Splashes must not creep along the cable into an industrial plug, whether the cable is 6 or 15 mm thick and whether or not its gland nut is tight. The seal sits in a ring groove of the plastic neck, between radii 12.2 and 14.2 mm; from the groove's floor, the datum, a flat ring closes it at 3.7, and the groove's inner wall ends at 2.7. Behind that, four gripping fingers surround the seal at radius 11.7 and bend in to about 8.6 at a depth of 24, their jaws leaving room up to 30, while the cable's sheath may begin as far back as 17; 200,000 seals are needed each year, and the installer may adapt each one by hand.

No single lip covers the range: from a 5.2 mm bore to a 15 mm cable it would stretch 188%. I give the seal four lips, with bores of 5.2, 7.2, 9.2 and 11.2 mm, in a stepped funnel. The installer tears off those that are too small at webs 0.5 mm thick. They serve cables up to 8, 10, 12.5 and 15 mm, so the worst stretch is 8 / 5.2, or 54%.

EPDM rubber takes that stretch and is moulded in one piece, with the outer flash in the front face, away from the bead. The mould's two cores also meet at the front edge of the 5.2 mm bore, so the smallest lip must be trimmed of flash there.

The lips begin at 18 mm, behind the latest start of the sheath. A sleeve 1.4 mm thick carries them, tapering from radius 11.5 to 8.8 to stay inside the fingers, which touch its end only when fully closed.

The rim has a 2.5 mm bead in the 2 mm groove. That 20% squeeze seals the neck without help from the nut.

The model, in FreeCAD:

```python
"""Cable seal."""

import math

import FreeCAD as App
import Part
from FreeCAD import Vector

SEAT_R = 12.2
SEAT_Z = 40.3
STEP_Z = 44
LIP_BORES, SEAL_LIP_T, SEAL_LIP_L, SEAL_LIP_Z, SEAL_WEB = (5.2, 7.2, 9.2, 11.2), 1, 1, 18, 0.5  # all on a sheath cut back by 50
SEAL_L, SEAL_WALL, SEAL_ROOT_R, SEAL_CREST_R = 24, 1.3, 11.5, 8.8
RIM_T, RIM_BEAD, RIM_L = 1.3, 2.5, STEP_Z - SEAT_Z  # the groove squeezes the bead by 20%, whatever the nut does


def outline(*corners):
    """A face through corners (u, v) or (u, v, radius); the half section of a round piece."""
    points = [Vector(c[0], 0, c[1]) for c in corners]
    bends = []
    for i, (c, point) in enumerate(zip(corners, points)):
        if len(c) == 2:
            bends.append([point])
            continue
        radius = c[2]
        back = (points[i - 1] - point).normalize()
        ahead = (points[(i + 1) % len(points)] - point).normalize()
        half = back.getAngle(ahead) / 2
        reach = radius / math.tan(half)
        middle = point + (back + ahead).normalize() * (radius / math.sin(half) - radius)
        bends.append([point + back * reach, middle, point + ahead * reach])
    edges = []
    for bend, following in zip(bends, bends[1:] + bends[:1]):
        if len(bend) == 3:
            edges.append(Part.Arc(*bend).toShape())
        edges.append(Part.LineSegment(bend[-1], following[0]).toShape())
    return Part.Face(Part.Wire(edges))


def seal_hollow():
    """Half section of the room under the seal's sleeve and lips."""
    flange, sleeve = RIM_L - SEAL_LIP_T, SEAL_CREST_R - SEAL_WALL
    steps = [(d / 2 + SEAL_LIP_T, SEAL_LIP_Z + (i + k) * SEAL_LIP_L) for i, d in enumerate(LIP_BORES) for k in (0, 1)]
    return outline((0, 0), (SEAT_R, 0), (SEAT_R, flange), (SEAL_ROOT_R - SEAL_WALL, flange, 0.5), (sleeve, SEAL_L - 0.8, 0.4), *steps[::-1], (0, SEAL_LIP_Z))


rim, bead = SEAT_R + RIM_T, SEAT_R + RIM_BEAD
lips = [(d / 2, SEAL_LIP_Z + SEAL_WEB + (i + k) * SEAL_LIP_L) for i, d in enumerate(LIP_BORES) for k in (0, 1)]

# Beaded rim, sleeve inside the fingers, and a stepped funnel whose lips stretch over the sheath
seal = outline(
    (LIP_BORES[0] / 2, 0), (rim, 0), (rim, 0.5), (bead, 1.3), (bead, 1.8), (rim, 2.2), (rim, RIM_L, 0.5),
    (SEAL_ROOT_R, RIM_L), (SEAL_CREST_R, SEAL_L, 0.6), (SEAL_CREST_R - SEAL_WALL, SEAL_L, 0.6), *lips[:0:-1]
).revolve(Vector(0, 0, 0), Vector(0, 0, 1), 360)
seal = seal.cut(seal_hollow().revolve(Vector(0, 0, 0), Vector(0, 0, 1), 360))

result = seal
Part.show(result)
```
